Equipment in the vehicle's floor bays sits on plates 10 mm thick and 380 mm long. We need the piece that goes between such a plate and the steel floor, one under each end row of screws.

From the middle of the row, the plate's two M8 screws are at ±170 mm. Screws and rubber-mount studs reach up to 16 mm below the plate. The floor is 8 or 12 mm thick, has to stay watertight, and can be welded. Fitters only reach the screws from above.

The heaviest item is a 145 kg battery on two of these pieces. Bays may hold some condensation. Make 280 a year.

Bolting through the floor would make leaks, so the threads go into a bar that is welded on top. S235 flat bar, 30 x 20 mm, is sawn to 380 mm to match the plate, and needs only two tapped holes. At this size bar stock costs less work than a bent bracket with weld nuts.

The 20 mm height comes from the screws: they reach 16 mm down, so 4 mm remains before the floor. The M8 holes go right through, which makes tapping simple, and lie at ±170 mm. Half a battery is about 710 N, which is small for this bar and its welds. The 30 mm width gives the plate a flat seat beside the screws.

The model, in OpenSCAD:

```openscad
// Mounting rail.

$fn = 96;

RAIL_L = 380;
RAIL_W = 30;
RAIL_H = 20;
RAIL_HOLE = 170;
RAIL_TAP_D = 8;
eps = 0.01;

RAIL_TAPS = [for (x = [-RAIL_HOLE, RAIL_HOLE]) [x, 0]];

module holes(points, d, depth) {
    for (p = points)
        translate([p[0], p[1], -eps])
            cylinder(d = d, h = depth + 2 * eps);
}

// A box that stands on the origin.
module block(size) {
    translate([-size[0] / 2, -size[1] / 2, 0])
        cube(size);
}

difference() {
    block([RAIL_L, RAIL_W, RAIL_H]);
    holes(RAIL_TAPS, RAIL_TAP_D, RAIL_H);
}
```
